This is the floor of a small racing quadcopter. Four arms lie on it, and the body stands on it. Datum: centre of the rotor cross, x right, y forward, in mm.

- Arms run out at 38° from x and need support to about 38 from the centre.
- Inner M3 arm bolts enter from below at (±8.7, ±6.8).
- Outer M3 arm bolts enter from above at (±24.4, ±19.1). Their threads must stay in this part when the bolts are out.
- Screws with 5.6 heads pass up through it at (±15.25, ±15.25).
- M3 standoffs: x ±16.5, y −77, −36, 33 and 77.
- Two upright plates, 1.5 thick, enter with 6.2 long tabs at x ±17, y 44 and 68.5. They must not rattle.
- A 20 wide strap, running fore and aft, passes through at y ±25.
- Thrust pulls with 290 N across the line x = 0.
- 5,000 a year.

Everything here meets a flat face, so the part is one 2 mm sheet of carbon-reinforced phenolic laminate, drilled and routed.

A lobe reaches 39 mm out under each arm, just past the support asked for. At the inner bolt holes 40 mm of section remains between the strap slots, so 290 N gives 290 ÷ (40 × 2) = 3.6 MPa.

The outer bolt holes are 4.2 mm, for knurled M3 press nuts that stay in the plate. The inner bolt and standoff holes are 3.2 mm. The four access holes are 6.2 mm, which passes a 5.6 mm head.

Tab slots are 7 x 1.7 mm with round ends. At the faces of a 1.5 mm tab the slot is only 6.1 mm long, so the corners of a 6.2 mm tab bite by 0.05 mm at each end. Strap slots are 23 x 3.5 mm.

Windows at nose and tail lighten the plate and leave diagonal struts between the standoffs.

CAD program (CadQuery, mm):

```python
"""Bottom plate."""

import math
import cadquery as cq

PLATE_T = 2
THIN_T = 1.5
M3_HOLE = 3.2
PRESS_HOLE = 4.2  # for an M3 broaching nut
ARM_ANGLE = 38  # from the cross axis
INNER_BOLT, OUTER_BOLT = 11, 31  # through bottom plate, arm and power board; the inner one goes in from below
HEAD_HOLE = 6.2  # in arm and bottom plate: a board post's screw goes in and out through it
STANDOFF_X = 16.5
STANDOFF_YS = (-77, -36, 33, 77)
CAMERA_BAY = 32.5
TAB_X = (CAMERA_BAY + THIN_T) / 2
TAB_SLOT = (7, THIN_T + 0.2)  # a push fit: the tab's four corners bite into the slot's round ends
LOWER_TABS = (44, 68.5)
BOTTOM_HALF = 20.5
BOTTOM_TAIL = [(0, -83, 40), (20, -80, 4)]
BOTTOM_NOSE = [(BOTTOM_HALF, 81, 4), (0, 84, 40)]
LOBE_END, LOBE_HALF, LOBE_R = 39, 9, 3.5  # a lobe under each arm
LOBE_BLEND, WAIST_R = 10, 18.5
BOTTOM_CENTRE_WINDOWS = [
    [(9.5, -78, 2), (0, -61, 2.5)],
    [(0, -51.5, 2.5), (7.5, -38.5, 1.2)],
    [(11, 34, 1.5), (4, 45.5, 2)],
]
BOTTOM_SIDE_WINDOWS = [
    [(14, -75, 1.5), (14, -38, 1.5), (4, -56, 3)],
    [(11.7, 46.5, 2.2), (11.7, 63.5, 2.5), (7.5, 63.5, 2.5), (3.3, 55.5, 3), (8, 46.5, 2)],
]
STRAP_SLOT, STRAP_Y = (23, 3.5), 25
NOSE_SLOT, NOSE_SLOT_Y = (14, 3.2), 66.5
TIE_SLOT, TIE_SLOT_AT = (5.5, 2.2), (6, 75.5)
STACK = 30.5  # standard flight controller pattern
QUARTERS = [(1, 1), (-1, 1), (-1, -1), (1, -1)]


def turned(x, y, angle):
    c, s = math.cos(math.radians(angle)), math.sin(math.radians(angle))
    return x * c - y * s, x * s + y * c


def on_arm(along, across=0):
    """A place on the front right arm, in the frame's x and y."""
    return turned(along, across, ARM_ANGLE)


def four(x, y):
    return [(sx * x, sy * y) for sx, sy in QUARTERS]


def pair(x, y):
    return [(-x, y), (x, y)]


def mirrored(half):
    return half + [(-x, y, r) for x, y, r in reversed(half) if x]


INNER_PLACES, OUTER_PLACES = four(*on_arm(INNER_BOLT)), four(*on_arm(OUTER_BOLT))
POST_PLACES = four(STACK / 2, STACK / 2)
STANDOFF_PLACES = [p for y in STANDOFF_YS for p in pair(STANDOFF_X, y)]


def rounded(corners):
    """A polygon with a radius of its own at each corner."""
    points = [(x, y) for x, y, _ in corners]
    shape = cq.Sketch().polygon(points + points[:1])
    for x, y, r in corners:
        shape = shape.vertices(cq.selectors.NearestToPointSelector((x, y, 0))).fillet(r).reset()
    return shape


def truss(centre_windows, side_windows):
    """The windows of a long plate, alike left and right."""
    windows = []
    for corners in side_windows:
        windows += [rounded(corners), rounded([(-x, y, r) for x, y, r in corners])]
    for half in centre_windows:
        windows.append(rounded(mirrored(half)))
    return windows


slope, rise = math.tan(math.radians(ARM_ANGLE)), LOBE_HALF / math.cos(math.radians(ARM_ANGLE))
end_x, end_y = on_arm(LOBE_END)
lobe = [(*on_arm(LOBE_END, -LOBE_HALF), LOBE_R), (BOTTOM_HALF, end_y + (end_x - BOTTOM_HALF) / slope, LOBE_BLEND)]
half = BOTTOM_TAIL + [(x, -y, r) for x, y, r in reversed(lobe)] + [(rise / slope, 0, WAIST_R)] + lobe + BOTTOM_NOSE

plate = cq.Workplane("XY").placeSketch(rounded(mirrored(half))).extrude(PLATE_T)
for window in truss(BOTTOM_CENTRE_WINDOWS, BOTTOM_SIDE_WINDOWS):
    plate = plate.cut(cq.Workplane("XY").placeSketch(window).extrude(PLATE_T))

slots = [
    (STRAP_SLOT, 0, [(0, -STRAP_Y), (0, STRAP_Y)]),
    (NOSE_SLOT, 90, [(0, NOSE_SLOT_Y)]),
    (TIE_SLOT, 90, pair(*TIE_SLOT_AT)),
    (TAB_SLOT, 90, [p for y in LOWER_TABS for p in pair(TAB_X, y)]),
]
for size, angle, places in slots:
    plate = plate.cut(cq.Workplane("XY").pushPoints(places).slot2D(*size, angle).extrude(PLATE_T))

holes = [
    (HEAD_HOLE, POST_PLACES),
    (M3_HOLE, INNER_PLACES + STANDOFF_PLACES),
    (PRESS_HOLE, OUTER_PLACES),
]
for diameter, places in holes:
    plate = plate.cut(cq.Workplane("XY").pushPoints(places).circle(diameter / 2).extrude(PLATE_T))

result = plate
```
